This hollow shaft turns a robot's head and lets its cables through. Heights are in mm above the frame plate on which the neck stands.

- Two bearings, 25 bore, inner rings 28.8 outside, 7 wide: the lower starts at -3.5, the upper ends at 54.5. A spacer sits between them.
- A brass gear fills -17 to -3.5. Its bore is 25.04, with two flats 23.04 apart. An M20 × 1 nut, 9.6 high, clamps it from below, together with both inner rings.
- A steel yoke lies on the top face at 95: four M4 screws on a 30 circle, and two 4 mm dowels on the same circle, in front and behind.
- A fixed cover with a 43 hole surrounds it above the upper bearing.
- Plugs 14 across must pass through.
- The drive gives 7 N m at most. A push on the head brings 30 N m and 150 N.
- 500 a year.

The plugs come first: 14 mm across asks for a 16 mm bore, and the 25 mm bearings then leave a 4.5 mm wall. At the upper bearing 30 N m gives 30,000 / 1,277 = 23.5 MPa, so steel isn't needed. I turn the shaft from 7075-T6, which is light and hard enough for the gear's flats: at 7 N m their edges press with about 40 MPa.

The thread is the thinnest place, some 1.4 mm under its root, but it only carries the nut's pull. The flats are milled 1 mm deep and end just above the gear, so the bearing keeps a round seat.

Above the upper bearing a 28.6 mm step, 1 mm long, touches the inner ring alone. The shaft then widens to 40 mm, which clears the cover by 1.5 mm and gives the yoke a broad face. That face has four M4 threads, 11 mm deep, and two 3.98 mm holes that hold the dowels tight.

CAD program (CadQuery, mm):

```python
"""Neck shaft."""

import math
import cadquery as cq


def circle_of(diameter, count=4, start=45):
    """Evenly spaced points on a pitch circle."""
    return [(diameter / 2 * cos(start + 360 * k / count), diameter / 2 * sin(start + 360 * k / count)) for k in range(count)]


def sin(degrees):
    return math.sin(math.radians(degrees))


def cos(degrees):
    return math.cos(math.radians(degrees))


def tan(degrees):
    return math.tan(math.radians(degrees))


PITCH = {3: 0.5, 4: 0.7, 5: 0.8, 6: 1, 8: 1.25}
MOULDED_WALL = 2.5
SHOULDER_Z = 1143
DISH_Z = 103
TILT_Z = 1350
PLATE_T = 4
PIN_GRIP = 0.02
TOP_Z = 1185
GEAR_Z = -17
NECK_BEARING = (25, 28.8, 37, 7)
SPIGOT_L = 3.5
NECK_Z = TOP_Z + PLATE_T
NECK_L = SHOULDER_Z + DISH_Z - MOULDED_WALL - NECK_Z
SHAFT_END = -30
NECK_BORE = 16
HUB_D = 40
HUB_HOLES = circle_of(30)
FLAT_DEPTH = 1
NECK_NUT = (20, 1, 32, 9.6)
YOKE_Z = -66
YOKE_DOWEL = (4, 10)
YOKE_DOWELS = circle_of(30, 2, 90)


def drilled_depth(size, depth):
    return depth + 3 * PITCH[size]


def turned(outline):
    """A round piece about z, from the (radius, z) points of its half section."""
    return cq.Workplane("XZ").polyline(outline).close().revolve(360, (0, 0), (0, 1))


def placed(tool, points, z):
    """Copies of a tool at points on the level z."""
    return cq.Workplane("XY", origin=(0, 0, z)).pushPoints(points).eachpoint(lambda loc: tool.val().moved(loc), useLocalCoordinates=True)


def tapped_hole(size, depth):
    """A blind tapped hole, with the drill's point, going down from z = 0."""
    core, deep = (size - PITCH[size]) / 2, drilled_depth(size, depth)
    return turned([(0, 1), (size / 2, 1), (size / 2, -depth), (core, -depth), (core, -deep), (0, -deep - core / tan(59))])


def half_section(outside, inside):
    """The half section of a round piece about z, from (diameter, z) along its outside and along its bore, both rising."""
    return [(d / 2, z) for d, z in outside + inside[::-1]]


def chamfered(diameter, low, high, edge=0.5):
    """A plain length of bar with both ends chamfered; a negative edge gives a bore with its lead-ins."""
    return [(diameter - 2 * edge, low), (diameter, low + abs(edge)), (diameter, high - abs(edge)), (diameter - 2 * edge, high)]


NECK_FACE = TILT_Z + YOKE_Z - NECK_Z
HUB_THREAD = 11
FLATS_START = GEAR_Z + 2.5
FLATS_END = 0.3 - SPIGOT_L


def ring_face(bearing):
    """The diameter of what bears on a bearing's inner ring."""
    return bearing[1] - 0.2


def shaft_profile(bearing, nut, bore, length, face):
    seat, collar = bearing[0], ring_face(bearing)
    thread = chamfered(nut[0], SHAFT_END, FLATS_START)[:2] + [(nut[0], FLATS_START)]
    return thread + chamfered(seat, FLATS_START, length)[:2] + [(seat, length), (collar, length), (collar, length + 1), *chamfered(HUB_D, length + 1, face)], chamfered(bore, SHAFT_END, face, -0.5)


NECK_SHAFT = shaft_profile(NECK_BEARING, NECK_NUT, NECK_BORE, NECK_L, NECK_FACE)


def flats_of(seat):
    """What is taken off a shaft for the flats that drive its gear."""
    y = seat / 2 - FLAT_DEPTH + 2
    return cq.Workplane("XY", origin=(0, 0, FLATS_START)).pushPoints([(0, y), (0, -y)]).rect(seat, 4).extrude(FLATS_END - FLATS_START)


def make_neck_shaft():
    seat, depth = YOKE_DOWEL[0] - PIN_GRIP, YOKE_DOWEL[1]
    dowel_hole = turned(half_section([(seat, -depth), (seat, 0)], [(0, -depth - seat / 2 / tan(59)), (0, 0)]))
    return (
        turned(half_section(*NECK_SHAFT))
        .cut(flats_of(NECK_BEARING[0]))
        .cut(placed(tapped_hole(4, HUB_THREAD), HUB_HOLES, NECK_FACE))
        .cut(placed(dowel_hole, YOKE_DOWELS, NECK_FACE))
    )


result = make_neck_shaft()
```
